Cover panels and a switchgear plate hang clear of the posts of a steel cabinet frame. We need the spacer that holds them there.

- One end is joined permanently to a flat post face, 50 wide, in mild steel with a 3 mm wall.
- The other end seats a 2 mm sheet, whose inner face lies 27 from the post.
- The sheet has a 5.5 hole and is held by an M5 x 10 screw under a 0.6 washer. It comes off for service, so the thread is used again and again.
- Each spacer carries up to 40 N of panel weight, across its axis.
- The joint must conduct, because the frame earths the panels. The frame is painted with its spacers on, and the covers are painted too; the screw's washer is toothed, to cut through a cover's paint.
- Indoors.
- 20 to a cabinet, 500 a year.

A panel has to sit 27 mm off a post and come off many times, so the spacer needs a proper thread and a face to seat the sheet. I make it from 16 mm bright mild steel bar, tapped and parted off in one chucking, and weld it to the post. The seat is painted, so the earth path runs from the washer's teeth through the screw into the steel thread. The thread must be plugged while the frame is painted, or a panel may be left without earth.

The length is the 27 mm gap itself. The M5 thread is 15 deep. The screw reaches 10 - 0.6 - 2 = 7.4 into it, so it can't bottom before the sheet is tight. The last 12 mm at the welded end stay solid, which keeps the weld away from the thread.

Strength doesn't set the diameter: 40 N at 27 mm is 1.1 N m, or under 3 MPa. Sixteen gives a seat over 5 mm wide round the panel's hole and a good length of weld. All 20 places share the one piece.

The part in FreeCAD (millimetres):

```python
"""Panel standoff."""

import FreeCAD as App
import Part
from FreeCAD import Vector

CAB_W = 1092
SKIN = 2
FRAME_X = 517
STANDOFF_L = CAB_W / 2 - SKIN - FRAME_X

d = 16
length = STANDOFF_L
tap = 5

part = Part.makeCylinder(d / 2, length)
hole = Part.makeCylinder(tap / 2, 3 * tap, Vector(0, 0, length - 3 * tap))

result = part.cut(hole)
Part.show(result)
```
